Please design the link between a servo arm and the lever on a control flap. An aircraft has two, and we build 3,000 aircraft a year.

Datum: the hole in the servo arm. The arm is 1.6 mm thick, the hole 1.7 mm, and the arm swings 50 degrees each way. At neutral, the connector on the flap's lever is 128 mm away. It has a 1.7 mm cross hole in a 5 mm barrel, and a screw that clamps whatever passes through. That hole's centre lies 3.1 mm to the side of the arm's middle plane.

Fitters must be able to shift the neutral by 5 mm either way. With the servo stalled at the end of its swing, the link carries 13 N, push or pull. It lies in the open air on top of the wing.

Pushing is the hard case, because a slender link bows. Stainless wire of 1.6 mm buckles at π² x 193,000 x 0.32 / 128² = 37 N, nearly three times the load. Wire of 1.2 mm would buckle at about 12 N, below the 13 N required. The 1.6 mm wire also runs freely in both holes.

At the arm a Z-bend hooks through the hole and needs no clip. Its cross leg is 6.2 mm between wire centres. With 2 mm bend radii that leaves 2.2 mm straight, enough for the 1.6 mm arm to turn on. A 5 mm tail keeps it from slipping out. The same bend puts the long leg 3.1 mm to the side, in line with the connector.

The other end is plain and runs 8 mm past the connector's centre. That covers half the barrel and the 5 mm of adjustment.

The part in build123d (millimetres):

```python
"""Pushrod. A Z-bend at the origin for the servo arm; the straight end slides through the connector on the horn."""

import math
from build123d import *

HORN_R = 21.5
SERVO_AT = (-128, -1.5)
ARM_R = 19
WIRE = 1.6
WIRE_BEND = 2
WIRE_OFFSET = 3.1
WIRE_TAIL = 5
ROD_LENGTH = math.hypot(SERVO_AT[0], HORN_R - SERVO_AT[1] - ARM_R)
ROD_SPARE = 8  # beyond the screw-lock connector, which sets the elevon's neutral by 5 mm or 13 degrees each way

with BuildPart() as rod:
    with BuildLine() as path:
        FilletPolyline((-WIRE_OFFSET, -WIRE_TAIL), (-WIRE_OFFSET, 0), (WIRE_OFFSET, 0), (WIRE_OFFSET, ROD_LENGTH + ROD_SPARE), radius=WIRE_BEND)
    with BuildSketch(Plane((-WIRE_OFFSET, -WIRE_TAIL, 0), z_dir=(0, 1, 0))):
        Circle(WIRE / 2)
    sweep(path=path.wire())

result = rod.part
```
